- Closes the motor end of a ball screw axis and holds its servo in line with the screw.
- Datum: middle of the axis base's underside; x across, y up, mm.
- Base end face, 160 wide: M4 threads at (±16, 5.5) and (±75, 35); 4 mm dowels at (±48, 9).
- Screw axis at (0, 38).
- Servo: 60 square flange 7 thick, 50 mm pilot 3 high, four M5 × 16 screws on a 70 circle at 45°, put in from the motor's side.
- Sheet cover: rests on this part at y 75.5, held by M3 screws at x ±40. Its sloping skirts end at (±65, 59). It must slide out lengthwise over this part.
- Load: 3.8 N m peak motor torque, motor 1.5 kg. Screw thrust goes elsewhere.
- Dust and spatter. 300 a year.

The motor must sit true to the screw, so bore and dowel holes have to be accurate to each other. That calls for milling, from 6061-T6, which is light and takes threads well.

A 50 mm bore with a lead-in centres the servo, and two 4.02 mm holes drop over the base's dowels. The torque is small: 3.8 N m on four screws at 35 mm radius is 27 N each.

Thickness is 12 mm. The M5 × 16 screws pass the 7 mm flange and find 9 mm of thread. The base screws' heads sink into 4.5 mm counterbores, which leaves 7.5 mm under them. The M3 cover threads fit into the top edge.

The outline is 160 mm wide up to y 48, then steps in and slopes to 104 mm at the top. That keeps it inside the cover's skirts, so the cover slides off over the plate. The inner corners have 9 mm radii for the cutter.

The model, in OpenSCAD:

```openscad
// Motor plate.

$fn = 96;
eps = 0.01;

BOTH = [-1, 1];
PITCH = 0.5;  // M3
TAP_DRILL = 2.5;  // M3
CLEAR = 4.5;  // M4
COUNTERBORE = 8;  // M4
DOWEL_SLIP = 0.02;
LEAD_IN = 0.4;
MODULE_Y = 80;
END_T = 12;
END_TOP = [56, 75.5];
// the cover slides out over the motor plate
END_NOTCH = [71, 48];
END_NOTCH_TOP = 52;
END_NOTCH_R = 9;
SCREW_Z = 38;
RAIL_Y = 48;
END_SCREWS = [for (s = BOTH, p = [[16, 5.5], [75, 35]]) [s * p[0], p[1]]];
END_DOWELS = [for (s = BOTH) [s * RAIL_Y, 9]];
SERVO_PILOT = 50;
SERVO_PCD = 70;
COVER_SCREW = 40;

// Points on a bolt circle.
function ring(pcd, count, start = 0) =
    [for (k = [0 : count - 1]) let (a = start + 360 * k / count) pcd / 2 * [cos(a), sin(a)]];

SERVO_HOLES = [for (p = ring(SERVO_PCD, 4, start = 45)) p + [0, SCREW_Z]];

// Through holes along z.
module drill(points, d) {
    for (p = points)
        translate([p[0], p[1], -eps])
            cylinder(d = d, h = END_T + 2 * eps);
}

module counterbore(points, sink) {
    drill(points, CLEAR);
    for (p = points)
        translate([p[0], p[1], END_T - sink])
            cylinder(d = COUNTERBORE, h = sink + eps);
}

// Blind thread along +z, drilled three pitches deeper, ending in the point of a 140 degree drill.
module tap(size, depth) {
    deep = depth + 3 * PITCH;
    rotate_extrude()
        polygon([
            [0, -eps],
            [size / 2, -eps],
            [size / 2, depth],
            [TAP_DRILL / 2, depth],
            [TAP_DRILL / 2, deep],
            [0, deep + TAP_DRILL / 2 * tan(20)]
        ]);
}

module lead_in(d) {
    translate([0, 0, -LEAD_IN])
        cylinder(d1 = d, d2 = d + 2 * (LEAD_IN + eps), h = LEAD_IN + eps);
}

module outline() {
    half = [
        [MODULE_Y, 0],
        [MODULE_Y, END_NOTCH[1]],
        END_NOTCH,
        [END_NOTCH_TOP, END_TOP[1]]
    ];
    offset(r = -END_NOTCH_R) offset(delta = END_NOTCH_R)
        polygon(concat(half, [for (i = [len(half) - 1 : -1 : 0]) [-half[i][0], half[i][1]]]));
}

// The plate without its servo bore and holes: x across the base, y up, z from the base's end face toward the motor.
module end_plate() {
    difference() {
        linear_extrude(END_T) outline();
        counterbore(END_SCREWS, 4.5);
        drill(END_DOWELS, 4 + DOWEL_SLIP);
        for (s = BOTH)
            translate([s * COVER_SCREW, END_TOP[1], END_T / 2])
                rotate([90, 0, 0])
                    tap(3, 7);
    }
}

difference() {
    end_plate();
    drill([[0, SCREW_Z]], SERVO_PILOT);
    translate([0, SCREW_Z, END_T]) lead_in(SERVO_PILOT);
    drill(SERVO_HOLES, 5);
}
```
